A fixed arm carries a tilting fan out from the port side of a small aircraft's nose, and it needs a streamlined cover. Take x outboard from the craft's centre line and measure the rest from the arm's axis. The hull's side lies at about x = 277 mm on that axis and has an opening 76 mm wide round the arm, reaching 50 mm above the axis. The arm is 70 mm in diameter and ends at x = 432.

The turning fan unit starts at x = 435. A frame plate inside the hull has its outer face at x = 226.6, with a tapped M5 hole 62 mm aft of the axis, behind a 16 mm hole in the hull. Air at 320 km/h presses with about 4.8 kPa. The cover must come off for service. We build 12 craft a year, each with one of these.

The shape is a thick wing section that blends into a curved hull. For twelve a year I print it in PA12, which needs no mould.

The root follows the hull with a gap of 0.6 mm and covers the opening round the arm. At the tip the section is 332 mm long and 76 mm deep, just enough to pass round the 70 mm arm. The tip wall has a 70.4 mm hole, so the arm itself centres the fairing. It ends at x = 432, 3 mm short of the turning unit.

The wall is 2 mm at the tip and underneath, and 3 mm on the upper side nearer the hull; the leading and trailing edges are thicker. One screw holds it. A 14 mm hollow pillar runs from the tip to the frame plate, with a 6 mm floor for the M5 head, so a long key reaches the screw from outside once the fan unit is off.

CAD program (build123d, mm):

```python
"""Front port fairing."""

from functools import cache
from math import acos, cos, degrees, hypot, pi, sin, sqrt
from build123d import *

LENGTH = 4200
FRONT_LINE = 600
AXIS_DROP = 50  # tilt axes below the waist
HULL = [(0, 0, 0, 0), (60, 82, 68, 52), (200, 158, 143, 98), (400, 230, 208, 142), (800, 338, 297, 204),
        (1300, 420, 370, 250), (1900, 455, 403, 275), (2400, 441, 388, 263), (2900, 368, 322, 213),
        (3300, 260, 232, 153), (3750, 136, 120, 85), (LENGTH, 22, 20, 18)]
ARM_TIP, FAIRING_WALL, FAIRING_GAP = 432, 2, 0.6
PILLAR_AT, PILLAR_D, PILLAR_FLOOR = 62, 14, 6  # a screw down this hollow pillar holds a fairing to its keel fitting
FRONT_ARM = [(170, 248, 222, 66, 50), (235, 220, 200, 62, 48), (295, 202, 178, 55, 44),
             (340, 193, 163, 43, 40), (386, 186, 154, 39, 38), (ARM_TIP, 182, 150, 38, 38)]
REAR_ARM = [(170, 262, 250, 66, 50), (235, 246, 218, 63, 48), (295, 226, 186, 57, 45),
            (340, 206, 166, 48, 41), (386, 189, 154, 40, 38), (ARM_TIP, 182, 150, 38, 38)]
FITTING_THICK = 19.6
ARM_OD = 70
BELL_END = 207


def bore(start, way, d, depth):
    return Solid.make_cylinder(d / 2, depth, Plane(origin=start, z_dir=way))


@cache
def hull_curves():
    """Natural cubic splines through the hull's rows, over the root of the station, which rounds the nose."""
    knots = [sqrt(row[0]) for row in HULL]
    step = [b - a for a, b in zip(knots, knots[1:])]
    curves = []
    for column in (1, 2, 3):
        value, bend = [row[column] for row in HULL], [0.0] * len(HULL)
        for _ in range(40):
            for i in range(1, len(HULL) - 1):
                turn = (value[i + 1] - value[i]) / step[i] - (value[i] - value[i - 1]) / step[i - 1]
                bend[i] = (6 * turn - step[i - 1] * bend[i - 1] - step[i] * bend[i + 1]) / (2 * (step[i - 1] + step[i]))
        curves.append((value, bend))
    return knots, curves


def girth(y, wall=0.0):
    """Half width, height and depth of the hull at a station, that far inside its skin."""
    if wall:
        return [v - wall * hypot(1, (q - p) / 0.2) for v, p, q in zip(girth(y), girth(y - 0.1), girth(y + 0.1))]
    knots, curves = hull_curves()
    i = min(sum(k <= sqrt(y) for k in knots), len(knots) - 1) - 1
    step = knots[i + 1] - knots[i]
    t = (sqrt(y) - knots[i]) / step
    return [(1 - t) * v[i] + t * v[i + 1] + step**2 / 6 * (((1 - t) ** 3 - 1 + t) * m[i] + (t**3 - t) * m[i + 1]) for v, m in curves]


def stations(y0, y1):
    count = max(6, round((sqrt(y1) - sqrt(y0)) / 1.6))
    return [(sqrt(y0) + (sqrt(y1) - sqrt(y0)) * k / count) ** 2 for k in range(count + 1)]


def arch(y, half, high, start=0.0):
    """Half an ellipse across the hull, above the waist or (high < 0) below it, from that far off the waist."""
    lost = degrees(pi / 2 - acos(start / abs(high)))
    plane = Plane(origin=(0, y, 0), x_dir=(1, 0, 0), z_dir=(0, -1 if high > 0 else 1, 0))
    return Edge.make_ellipse(half, abs(high), plane, lost, 180 - lost)


def hull_body(y0, y1, wall=0.0, rows=None):
    """The whole hull as a solid between two stations, or through rows (station, half width, height, depth)."""
    rows = rows or [(y, *girth(y, wall)) for y in stations(y0, y1)]
    return Solid.make_loft([Wire([arch(y, half, high), arch(y, half, -deep)]) for y, half, high, deep in rows])


def toward_cabin(line):
    return 1 if line == FRONT_LINE else -1


def pillar_station(line):
    return line + toward_cabin(line) * PILLAR_AT


def arm_section(x, line, lead, trail, top, bottom):
    """A thick wing section, fullest at the tilt axis."""
    points = []
    for k in range(24):
        c, s = cos(pi * k / 12), sin(pi * k / 12)
        points.append((x, line + c * (trail if c > 0 else lead), -AXIS_DROP + s * (top if s > 0 else bottom) * (1 - (0.4 if c > 0 else 0.1) * c * c)))
    return Wire([Edge.make_spline(points, periodic=True, parameters=list(range(25)))])


def fairing_place(line):
    """A fairing's own axes are slanted, so that its chord lies across the corners of the powder bed."""
    return Pos(0, line, -AXIS_DROP) * Rot(45, 0, 0)


@cache
def arm_fairing(line):
    rows = FRONT_ARM if line == FRONT_LINE else REAR_ARM
    wall = FAIRING_WALL
    room = [(x - wall, lead - 3 * wall, trail - 6 * wall, top - wall - (x < 350), bottom - wall) for x, lead, trail, top, bottom in rows]
    with BuildPart() as fairing:
        add(Solid.make_loft([arm_section(x, line, *sizes) for x, *sizes in rows]))
        add(Solid.make_loft([arm_section(x, line, *sizes) for x, *sizes in room]), mode=Mode.SUBTRACT)
        add(hull_body(line - 330, line + 330, -FAIRING_GAP), mode=Mode.SUBTRACT)
        add(bore((ARM_TIP - 2.5, line, -AXIS_DROP), (1, 0, 0), ARM_OD + 0.4, 5), mode=Mode.SUBTRACT)
        foot = Vector(BELL_END + FITTING_THICK, pillar_station(line), -AXIS_DROP)
        add(bore(foot, (1, 0, 0), PILLAR_D, ARM_TIP - foot.X - 1))
        add([bore(foot, (1, 0, 0), 5.5, 10), bore(foot + (PILLAR_FLOOR, 0, 0), (1, 0, 0), PILLAR_D - 4, ARM_TIP)], mode=Mode.SUBTRACT)
    with BuildPart() as slanted:
        add(fairing_place(line).inverse() * fairing.part.solid())
    return slanted.part


result = arm_fairing(FRONT_LINE)
```
